The elbow housing of our welding robot has a service opening at the back. Behind it are a small servo motor and the plug pairs of the forearm's cables. Please close it.

Measured from the centre of the housing's rear face:
- the machined face is 120 mm wide and, at its middle, 140 mm high; its lower edge rises by 1.4 mm from there to each lower corner, and these two corners are rounded to 6 mm
- the opening is 102 mm wide and 108 mm high
- four M4 threads lie at ±40 mm across and ±62 mm up and down

Nothing presses on the cover from inside. Outside it meets spatter, grinding dust and the odd knock. It need not hold pressure or liquid. A fitter takes it off whenever the forearm's cables are changed. Nothing may stand out past the edges of the face. 1,500 a year.

This only has to close a flat opening, so a flat plate does it, with no bend and no tool. It is laser cut from 2 mm DC01, which stands up to knocks and spatter better than a thin plastic lid, and is powder coated against rust.

The plate is 118 × 135 mm, so it lies 1 mm inside the face at the sides, and 2.5 mm at the top and at the middle of the lower edge. Near the lower corners, where the edge of the face has risen, 1.1 mm is left. The screw holes give 0.25 mm of play each way, so the plate can't stand out past the face. A plate 137 mm high would have only 0.1 mm left near the lower corners, and could stand out there by about 0.15 mm. The plate overlaps the opening by 8 mm at the sides and 13.5 mm at top and bottom. That is enough to keep spatter and coarse dust out without a gasket.

Four 4.5 mm holes match the M4 threads. They lie above and below the opening, where the overlap is widest, and leave 3.25 mm of metal to the plate's edge. The corners have a 6 mm radius, so they don't catch sleeves or cables.

The part in build123d (millimetres):

```python
"""Rear cover."""

from build123d import *

CLEARANCE = {3: 3.4, 4: 4.5, 5: 5.5, 6: 6.6, 8: 9, 10: 11, 12: 13.5}
PLATE_T = 2
ELBOW_FLOOR = 90
ELBOW_TOP = 230
ELBOW_HALF = 60


def grid(xs, ys):
    return [(x, y) for x in xs for y in ys]


REAR_SCREWS = grid((-40, 40), (-62, 62))  # M4


with BuildPart() as cover:
    with BuildSketch():
        RectangleRounded(2 * ELBOW_HALF - 2, ELBOW_TOP - ELBOW_FLOOR - 5, 6)  # the face's lower edge rises by 1.4 towards its corners
        with Locations(*REAR_SCREWS):
            Circle(CLEARANCE[4] / 2, mode=Mode.SUBTRACT)
    extrude(amount=PLATE_T)

result = cover.part
```
